The middle of a wet blasting chamber's floor consists of three slotted stainless panels. This part shields them from stray jets of water and glass beads, yet lets the slurry through.

Datum: the middle of the floor's top face, x toward the door. The panels reach x ±511 and y ±268 mm. Their slots, 80 x 8 along x, lie in 15 rows 32 apart, centred on y = 0, and in columns at x = 0, ±100, ±242, ±342 and ±442. Bearers close the panels' underside from y ±250 outward, so nothing drains there.

Water from the door drops at x = 457 to 460. Leave at least 60 mm of each slot in the column at x = 442 open for it. Cart wheels pass beyond y ±254, 16 mm above the floor.

It carries only slurry and small dropped parts, and is lifted out by hand for cleaning. We need 50 a year.

Rubber gives way under the beads, where a hard sheet would be worn, so I cut the mat from 3 mm rubber sheet. It lies loose and comes out without tools.

It measures 922 x 500 mm. The width ends at y ±250, which is 4 mm inside the wheels' path. Lengthwise it runs from x = -504 to 418. The last column of slots begins at 402, so 64 of its 80 mm stay open under the water from the door.

The mat covers all the other slots, and the sides don't drain. Slurry at the far end would have to run some 900 mm to the door. I therefore cut 21 openings of 80 x 20 over the inner panel, three columns of seven. They are 64 mm apart and so lie over every second row. Each is 12 mm wider than the slot below, so the mat may shift 6 mm sideways before it narrows one.

CAD program (build123d, mm):

```python
"""Floor mat."""

from build123d import *

RUBBER = 3
NOTCH_IN = 220
FLOOR_L = 1028
FLOOR_PITCH = (100, 32)
FLOOR_PANELS = 3
PANEL_PITCH, MAT_SHORT = FLOOR_L // FLOOR_PANELS, 86  # the mat leaves the slots behind the door's sill open
MAT_DRAIN, MAT_DRAINS = (80, 20), (3, 7)  # over every second slot of the inner floor panel
CUT = Mode.SUBTRACT

with BuildPart() as part:
    with BuildSketch():
        with Locations((-MAT_SHORT / 2, 0)):
            Rectangle(FLOOR_L - 20 - MAT_SHORT, 2 * NOTCH_IN + 60)
        with Locations((-PANEL_PITCH, 0)):
            with GridLocations(FLOOR_PITCH[0], 2 * FLOOR_PITCH[1], *MAT_DRAINS):
                SlotOverall(*MAT_DRAIN, mode=CUT)
    extrude(amount=RUBBER)

result = part.part
```
